One finger presses this button to unlock a drive tray. It slides straight in by 2.3 mm, carries a latch along, and has to stay captive without extra pieces.

Datum: middle of the back of its finger plate at rest; x right, y inward, z up, in mm.

- The bezel's front edge, at y 2.3, stops the press. The face has room from x −6.2 to 6.3 and z ±12.8.
- The room inside runs from x −6.2 to 4.6 and z ±10.9. At y 14 a 1.6 web crosses it, with slots at top and bottom. They run from z ±8.2 outwards, and between x −3.8 and −1.7 from z ±5.9. Behind the web's front, the outer walls are recessed, which leaves shoulders at z ±10.8. Nothing may pass y 24.4 when pressed.
- The latch's knob, 2.6 across and 6 high, sits at x −3.05, y 8.1, and drifts 0.7 sideways.
- A spring, 3 inside and 14 long as fitted, stands at x 1.85 and pushes with 3.5 to 6.7 N.

Flame class V-0. Yearly need: 200,000.

A finger won't always press the middle of the plate, so guidance comes first. Two ribbed guides run 21 mm back from the plate, 18.7 mm of that inside the bezel. A press 12 mm off centre then doesn't jam them.

PC-ABS V0 suits the visible face and the snap. The plate is 11.9 × 25 mm and 1.3 mm thick at its ends, with a 0.5 mm crown. Beside each guide, a 1.5 mm thick tongue ends in a barb that catches on the shoulder at 14 mm. To pass, it bends about 0.5 mm over 14 mm, a strain of 1.5 × 1.5 × 0.5 / 14² = 0.6%. The barbs lie in line with the spring, so its push doesn't tilt the button at rest.

A stem between the guides has a slot 2.9 mm wide for the 2.6 mm knob. It carries the knob inwards and leaves it free to drift sideways. A short tapered post centres the spring. Slides in the mould form slot and barbs.

The part in FreeCAD (millimetres):

```python
"""Button."""

import FreeCAD as App
import Part
from FreeCAD import Vector
from math import radians, tan

HEIGHT = 26.6
MID = HEIGHT / 2
DRAFT = 0.5
CORNER_R = 0.5
HALF_W = 52
WEB_Y = -10.4
WALL = 1.7
BLOCK_Y = -22.1
DIVIDER = (38.1, 39.4)
ROOM_W = HALF_W - WALL
ROOM_H = 10.9
LATCH_AT = (35.4, -13)
SPRING_X, POST_D, POST_L = 47.5, 2.6, 3
EDGE_BREAK = 0.3
RUN = 0.2  # part of the knob's play in its slot; knob_slot adds 0.1
BUTTON_X, BUTTON_W, BUTTON_H, BUTTON_T, CROWN, TRAVEL = 45.65, 11.9, 25, 1.3, 0.5, 2.3
BUTTON_Y = BLOCK_Y - TRAVEL
STEM_L, STEM_T, STEM_X, STEM_PLAY = 11.3, 1.5, (-3.6, -1.9), 0.25
GUIDE_L, GUIDE_H, GUIDE_RIB = 21, ROOM_H - STEM_PLAY, 6.2  # length and half height; half height between their ribs
TONGUE_X, BARB_W, BARB_L, BARB_H = -0.3, 3.2, 2.4, 11.3
LATCH_H = 6
KNOB, KNOB_D = (7.2, -3.3), 2.6
SPRING_L = WEB_Y - BUTTON_Y

ORIGIN = Vector(0, 0, 0)
X_AXIS, Z_AXIS = Vector(1, 0, 0), Vector(0, 0, 1)


def pad(x0, x1, z0, z1, y0, y1):
    """A block that narrows from y0 to y1."""
    inset = (y1 - y0) * tan(radians(DRAFT))
    return Part.makeWedge(x0, y0, z0, z0 + inset, x0 + inset, x1, y1, z1, z1 - inset, x1 - inset)


def post(x, z, d, y0, y1, draft=DRAFT):
    """A round post that narrows from y0 to y1."""
    length = y1 - y0
    return Part.makeCone(d / 2, d / 2 - length * tan(radians(draft)), length, Vector(x, y0, z), Vector(0, 1, 0))


def knob_slot(start=STEM_X[0] - 1):
    """The slot in the button's stem that the latch's knob runs in."""
    wide, high = KNOB_D + RUN + 0.1, LATCH_H + 0.8
    y = LATCH_AT[1] + KNOB[1] - BUTTON_Y
    slot = Part.makeBox(STEM_X[1] + 0.2 - start, wide, high, Vector(start, y - wide / 2, -high / 2))
    return slot.makeFillet(0.2, [e for e in slot.Edges if abs(e.tangentAt(e.FirstParameter).x) > 0.999])


def prism(points, length):
    """A polygon extruded along x."""
    return Part.Face(Part.makePolygon(points + points[:1])).extrude(Vector(length, 0, 0))


left, right = DIVIDER[1] + STEM_PLAY + 0.1 - BUTTON_X, ROOM_W - STEM_PLAY - BUTTON_X

a, b = Vector(-BUTTON_W, -BUTTON_T, -MID), Vector(-BUTTON_W, -BUTTON_T, MID)
c, d = Vector(-BUTTON_W, 0, MID), Vector(-BUTTON_W, 0, -MID)
crown = Part.Face(Part.Wire([
    Part.Arc(a, Vector(-BUTTON_W, -BUTTON_T - CROWN + 0.01, 0), b).toShape(),
    Part.makeLine(b, c),
    Part.makeLine(c, d),
    Part.makeLine(d, a),
])).extrude(Vector(2 * BUTTON_W, 0, 0))

# tapered plate with conical corners
depth, plate_r = BUTTON_T + CROWN, 0.8
inset = depth * tan(radians(3))
x, z = BUTTON_W / 2, BUTTON_H / 2
xc, zc = x - plate_r, z - plate_r
corner = Part.Face(Part.makePolygon([
    Vector(xc, 0, zc),
    Vector(x, 0, zc),
    Vector(x - inset, -depth, zc),
    Vector(xc, -depth, zc),
    Vector(xc, 0, zc),
])).revolve(Vector(xc, 0, zc), Vector(0, -1, 0), 90)
corners = [corner, corner.mirror(ORIGIN, X_AXIS)]
corners += [s.mirror(ORIGIN, Z_AXIS) for s in corners]
button = Part.makeWedge(-x + inset, -depth, -zc, -zc, -x, x - inset, 0, zc, zc, x)
button = button.multiFuse(
    [Part.makeWedge(-xc, -depth, -z + inset, -z, -xc, xc, 0, z - inset, z, xc)] + corners
).removeSplitter()
button = button.common(crown).removeSplitter()
front = min(button.Faces, key=lambda f: f.CenterOfMass.y)
button = button.makeChamfer(EDGE_BREAK, front.Edges)

# stem: a web between two ribbed guides, and beside each a tongue whose barb lies in line with the spring
barb_x = SPRING_X - BUTTON_X - BARB_W / 2
barb = prism([
    Vector(barb_x, SPRING_L, GUIDE_H - 0.5),
    Vector(barb_x, SPRING_L + BARB_L, GUIDE_H - 0.5),
    Vector(barb_x, SPRING_L + 0.5, BARB_H - 0.02),
    Vector(barb_x, SPRING_L, BARB_H),
], BARB_W)
guides = pad(left, TONGUE_X - 1.1, GUIDE_H - STEM_T, GUIDE_H, 0, GUIDE_L).multiFuse([
    pad(*STEM_X, GUIDE_RIB, GUIDE_H - 0.5, 0, GUIDE_L),
    pad(TONGUE_X, right, GUIDE_H - STEM_T, GUIDE_H, 0, SPRING_L + BARB_L),
    barb,
]).removeSplitter()

button = button.multiFuse([
    guides,
    guides.mirror(ORIGIN, Z_AXIS),
    pad(*STEM_X, 0.5 - GUIDE_H, GUIDE_H - 0.5, 0, STEM_L),
]).removeSplitter()
stem_root = [
    e for e in button.Edges
    if abs(e.tangentAt(e.FirstParameter).z) > 0.999
    and abs(e.CenterOfMass.y) < 0.01
    and STEM_X[0] - 0.1 < e.CenterOfMass.x < STEM_X[1] + 0.1
]
button = button.makeFillet(CORNER_R, stem_root)
button = button.cut(knob_slot())
button = button.fuse(post(SPRING_X - BUTTON_X, 0, POST_D, 0, POST_L, 3)).removeSplitter()

result = button
Part.show(result)
```
